Job: clamp the inner rings of a spindle's rear bearings and keep dust out of them at 24,000 rpm. The datum is the bearing's rear face, rearward positive.

Interfaces:
- Shaft: ground journal of 15.002 mm to 1.5 mm, a lead-in to 2 mm, then M15 x 1 from 3.5 mm. A fan begins at 9 mm.
- Bearing: inner ring 20.6 mm across. The seal and outer ring beside it must stay free.
- Fixed hub: 32.02 mm bore to 3.5 mm, opening to 37.6 mm from 4 mm to its end at 7 mm.
- Heat can shift the hub 0.5 mm rearward against the shaft.

The nut is taken off after balancing and must go back on the same centre. It is tightened from the rear, before the fan goes on, with thread lock on its thread.

I give the nut two bores in line: a 15.012 mm pilot, 2 mm long, that centres it on the journal, and 5 mm of M15 x 1 that only pulls. Pilot and face are ground; the rest is turned from C45 bar.

The clamping face is 19.5 mm across and stands 1 mm forward, so it meets the inner ring alone. Behind it the body is 31.4 mm, 0.3 mm clear of the hub's bore, and then a 37 mm flange runs 0.3 mm clear inside the wider step. Dust has to go round a corner.

The flange starts at 4.8 mm. That leaves 0.8 mm to the hub's step, and still 0.3 mm after the hub has moved its 0.5 mm. Total length is 8.5 mm, half a millimetre short of the fan. Two 3 mm holes, 4 mm deep, take a pin spanner.

CAD program (OpenSCAD, mm):

```openscad
// Rear locknut. The clamping face lies on z = 0, and +z points rearward.
// REAR_SEAT, REAR_CLAMP, REAR_STEP and REAR_HUB_END are stations on the spindle instead:
// they count from its body's front face, rearward negative. The bearing's rear face is at -211.

$fn = 96;

eps = 0.01;

BEARING_FIT = 0.002;  // it adds to the preload: bearings are matched to the journals by their marked bores
PILOT_PLAY = 0.01;  // the shaft's nuts centre on the journals
GAP = 0.3;  // labyrinth gaps
PIN_D = 3;
PIN_DEPTH = 4;
LABYRINTH_D = 37;
LABYRINTH_L = 3;
B7002 = [15, 32, 9, 4.8, 11];
REAR_BORE = B7002[0];
REAR_OD = B7002[1];
REAR_W = B7002[2];
REAR_SEAT = -193;
REAR_CLAMP = REAR_SEAT - 2 * REAR_W;
REAR_HUB_END = -218;
FLOAT = 0.5;
LOCKNUT_L = 8.5;
LOCKNUT_FACE_D = 19.5;
LOCKNUT_PIN_R = 11.5;
LOCKNUT_PILOT = 2;
LOCKNUT_THREAD_L = 5;

REAR_JOURNAL = REAR_BORE + BEARING_FIT;
REAR_STEP = REAR_HUB_END + LABYRINTH_L;
LOCKNUT_D = REAR_OD - 2 * GAP;
LOCKNUT_FLANGE = REAR_CLAMP - REAR_STEP + FLOAT + GAP;

// The outside runs down to the clamping face, the inside back up from it.
module half_section(outside, inside) {
    polygon([for (p = concat(outside, inside)) [p[0] / 2, p[1]]]);
}

// The bore of a shaft nut: thread, run-out, and a plain pilot at the clamping face.
function piloted_bore(journal, pilot, d, thread_length, length) =
    let (seat = journal + PILOT_PLAY, run_out = length - thread_length)
    [[d + 0.4, 0], [seat, 0.2], [seat, pilot], [d + 0.4, pilot],
     [d + 0.4, run_out], [d, run_out], [d, length - 0.2], [d + 0.4, length]];

// A hole along -z with the drill's point.
module blind_hole(d, depth) {
    rotate_extrude()
        half_section([[d, eps], [d, -depth]],
                     [[0, -depth - d / 2 * tan(31)], [0, eps]]);
}

difference() {
    rotate_extrude()
        half_section(
            [[LABYRINTH_D - 1, LOCKNUT_L], [LABYRINTH_D, LOCKNUT_L - 0.5],
             [LABYRINTH_D, LOCKNUT_FLANGE], [LOCKNUT_D, LOCKNUT_FLANGE],
             [LOCKNUT_D, 1], [LOCKNUT_FACE_D, 1], [LOCKNUT_FACE_D, 0]],
            piloted_bore(REAR_JOURNAL, LOCKNUT_PILOT, REAR_BORE, LOCKNUT_THREAD_L, LOCKNUT_L));
    for (a = [0, 180])
        rotate([0, 0, a])
            translate([LOCKNUT_PIN_R, 0, LOCKNUT_L])
                blind_hole(PIN_D, PIN_DEPTH);
}
```
